This piece joins a driven rear wheel of a small race car to its bearing and its drive shaft. Take the bearing inner ring's outboard face as zero: the ring, 35 mm in bore and 47 mm outside, reaches 37 mm inboard, and a retaining ring leaves 52 mm free over the first 2 mm outboard; the wheel seats at 52 mm, on five M12 x 1.5 studs at 114.3 mm and a 67 mm centre, over a brake disc's 6 mm hat that is 145 mm wide inside. The shaft bears on the ring's inboard face and has six splines, 18 x 22 x 5 mm, up to 24 mm, then an M16 thread to 48 mm for a nut with a 34.5 mm flange. It passes 158 N m of drive and 350 N m of bending in corners, outdoors. It is made 40 times a year, two to a car.

Bending decides the material. At the bearing the hub is a 35 mm journal with a 22 mm spline inside, and 350 N m makes about 100 MPa there, reversed at every turn of the wheel. I choose 42CrMo4, turned in two chuckings, with the spline broached and the journal ground to 35.03 mm for a press fit.

A 46 mm shoulder meets the inner ring and still passes the retaining ring. A sharp corner between it and the journal would about triple the 100 MPa to 300 MPa; quenched and tempered 42CrMo4 endures some 350 MPa in reversed bending, and that is too little reserve for a part that holds a wheel. So an undercut rounds this corner with a 1 mm radius, which keeps the peak to about 225 MPa. It is sunk 0.2 mm into the journal and 0.8 mm into the shoulder's face, so that even a ring with a sharp bore edge seats, on the 3 mm of face outside it. The journal ends 0.5 mm short of the ring's far face, so that the shaft clamps the ring and not the hub.

The spline runs right through, which lets the broach out, into a 38 mm pocket that takes the nut. Over 60 mm of length the drive torque presses its flanks with about 22 MPa.

The flange is 142 mm across, to fit inside the disc's hat, and 12 mm thick, which gives each stud one diameter of thread. The 66.9 mm pilot centres both disc and wheel.

CAD program (CadQuery, mm):

```python
"""Rear hub. z runs outboard along the axle; z = 0 lies 8 mm outboard of the bearing inner ring's outboard face, the brief's zero.
WHEEL_FACE_Y and UPRIGHT_Y are measured from the car's middle, and UPRIGHT_Y is where z = 0 lies."""

import cadquery as cq

WHEEL_FACE_Y = 560  # where the wheels seat on the hubs
REAR_STUDS, REAR_PCD, REAR_PILOT, REAR_FLANGE = 5, 114.3, 67, 142  # wheel face 5 x 114.3, M12 x 1.5
UPRIGHT_Y = 516
BEARING_ID = 35
BEARING_W = 37
BEARING_Z = -8
HUB_JOURNAL = BEARING_ID + 0.03
UNDERCUT_R, UNDERCUT_DEPTH = 1, 0.2  # rounds the corner between journal and shoulder, clear of the ring's bore edge
HAT_T = 6
HUB_SHOULDER, HUB_BARREL, HUB_FLANGE_T, HUB_PILOT_H, HUB_POCKET, HUB_POCKET_Z = 46, 62, 12, 12, 38, 20
HUB_FACE_Z = WHEEL_FACE_Y - UPRIGHT_Y
HUB_FLANGE_Z = HUB_FACE_Z - HAT_T  # the disc's hat lies between flange and wheel
SPLINE_N, SPLINE_MINOR, SPLINE_MAJOR, SPLINE_W = 6, 18, 22, 5  # ISO 14, 6 x 18 x 22

HUB_END_Z = BEARING_Z - BEARING_W + 0.5


def hub_profile(pilot, flange):
    """The inboard and the outboard half of a hub's outside, each from its end to the flange's rim."""
    journal, shoulder, barrel, back, top = HUB_JOURNAL / 2, HUB_SHOULDER / 2, HUB_BARREL / 2, HUB_FLANGE_Z - HUB_FLANGE_T, HUB_FACE_Z + HUB_PILOT_H
    return ([(journal - 1, HUB_END_Z), (journal, HUB_END_Z + 1), (journal, BEARING_Z), (shoulder - 0.5, BEARING_Z), (shoulder, BEARING_Z + 0.5), (shoulder, 4),
             (barrel, 12), (barrel, back - 4), (barrel + 4, back), (flange / 2 - 1, back), (flange / 2, back + 1)],
            [(pilot / 2 - 1.05, top), (pilot / 2 - 0.05, top - 1), (pilot / 2 - 0.05, HUB_FLANGE_Z), (flange / 2 - 1, HUB_FLANGE_Z), (flange / 2, HUB_FLANGE_Z - 1)])


inboard, outboard = hub_profile(REAR_PILOT, REAR_FLANGE)
top = outboard[0][1]

hub = (
    cq.Workplane("XZ")
    .polyline([(0, HUB_END_Z), *inboard, *outboard[::-1], (0, top)])
    .close()
    .revolve(360, (0, 0, 0), (0, 1, 0))
)

undercut = (
    cq.Workplane("XZ")
    .moveTo(HUB_JOURNAL / 2 + UNDERCUT_R - UNDERCUT_DEPTH, BEARING_Z - UNDERCUT_DEPTH)
    .circle(UNDERCUT_R)
    .revolve(360, (0, 0, 0), (0, 1, 0))
)
pocket = cq.Workplane("XY", origin=(0, 0, HUB_POCKET_Z)).circle(HUB_POCKET / 2).extrude(top - HUB_POCKET_Z)

# each slot across the bore makes two opposite spline grooves
spline_plane = cq.Workplane("XY", origin=(0, 0, HUB_END_Z))
spline = spline_plane.circle(SPLINE_MINOR / 2).extrude(HUB_POCKET_Z - HUB_END_Z)
slot = cq.Workplane("XY", origin=(0, 0, HUB_END_Z)).rect(SPLINE_MAJOR, SPLINE_W).extrude(HUB_POCKET_Z - HUB_END_Z)
for k in range(SPLINE_N // 2):
    spline = spline.union(slot.rotate((0, 0, 0), (0, 0, 1), 360 * k / SPLINE_N))

stud_holes = (
    cq.Workplane("XY", origin=(0, 0, HUB_FLANGE_Z - HUB_FLANGE_T))
    .polarArray(REAR_PCD / 2, 0, 360, REAR_STUDS)
    .circle(12 / 2)  # M12 x 1.5
    .extrude(HUB_FLANGE_T)
)

result = hub.cut(undercut).cut(pocket).cut(spline).cut(stud_holes)
```
